A 900 kg cabinet is craned by four M16 lifting eyes, one over each corner post. Please design what the eye screws into.

The posts are 60 mm square steel tube with 4 mm walls, open at the top, and are part of a welded frame. The eye's axis is off the post's axis by 10 mm across the cabinet and 2 mm along its depth, both toward the cabinet's middle, so neighbouring corners are mirror images. Between the eye's collar and the post's top lie a 2 mm roof and a 3 mm washer. The eye's thread is 27 mm long.

A stiff frame may hang on two diagonal eyes only, so count on 450 kg, or 4.4 kN, at each. Yearly need: 800.

The tube's wall is far too thin for an M16 thread, so the thread needs a solid piece inside the post. The bore is 60 − 2 × 4 = 52 mm square. A block of 51.8 mm would leave only 0.1 mm a side and would not drop into every post. At the usual tolerances of welded tube, 0.6 mm on the outside and 0.4 mm on each wall, the bore can shrink to 60 − 0.6 − 2 × 4.4 = 50.6 mm, which is 1.2 mm too small for it. So the block is 50 mm square, with 6 mm corners. The tube's seam stands proud inside, and the post's designer is asked to have it ground away over the top 25 mm.

The block is welded in flush with the top, and this weld carries the whole load. If the block's upper edge were square, grinding the bead flat for the roof would take off nearly all of the weld. So that edge has a 4 mm chamfer at 45° all round, filled with weld before grinding. The lower edge has the same chamfer, so the blank can go in either way up. Counting 2 mm of throat along the four straight sides, the weld then sees 4,400 / (4 × 38 × 2) = 14 N/mm², which is little.

After roof and washer, 22 mm of the eye's thread is left. A block 25 mm thick takes all of it. Counting half the thread's cylinder as steel, the shear is 4,400 / (π × 16 × 22 / 2) = 8 N/mm², so plain S235 is enough.

The outline is laser-cut from plate, and both edges are then chamfered. The hole comes only after welding, so one square blank serves all four corners. It is drilled and tapped from a template in the welded frame, which puts the eyes in line with the roof's holes.

The model, in OpenSCAD:

```openscad
// Eye block.

$fn = 96;

WIDTH = 1000;
DEPTH = 435;
TUBE = 60;
POST_WALL = 4;
POST_X = (WIDTH - TUBE) / 2;
POST_YS = [TUBE / 2, DEPTH - TUBE / 2];
EYE_X = 460;
EYE_YS = [32, DEPTH - 32];
EYE_BLOCK = TUBE - 2 * POST_WALL - 2;  // the tube's tolerances can take 1.4 off its bore
EYE_BLOCK_R = 6;
EYE_BLOCK_H = 25;
WELD_GROOVE = 4;  // chamfer, filled with weld and ground flush; on both edges, so either may lie on top
eps = 0.01;

module rounded(x, y, z, radius) {
    linear_extrude(z, center = true)
        offset(r = radius)
            square([x - 2 * radius, y - 2 * radius], center = true);
}

difference() {
    hull() {
        rounded(EYE_BLOCK, EYE_BLOCK, EYE_BLOCK_H - 2 * WELD_GROOVE, EYE_BLOCK_R);
        rounded(EYE_BLOCK - 2 * WELD_GROOVE, EYE_BLOCK - 2 * WELD_GROOVE, EYE_BLOCK_H, EYE_BLOCK_R - WELD_GROOVE);
    }
    translate([POST_X - EYE_X, EYE_YS[0] - POST_YS[0], 0])
        cylinder(d = 16, h = EYE_BLOCK_H + 2 * eps, center = true);
}
```
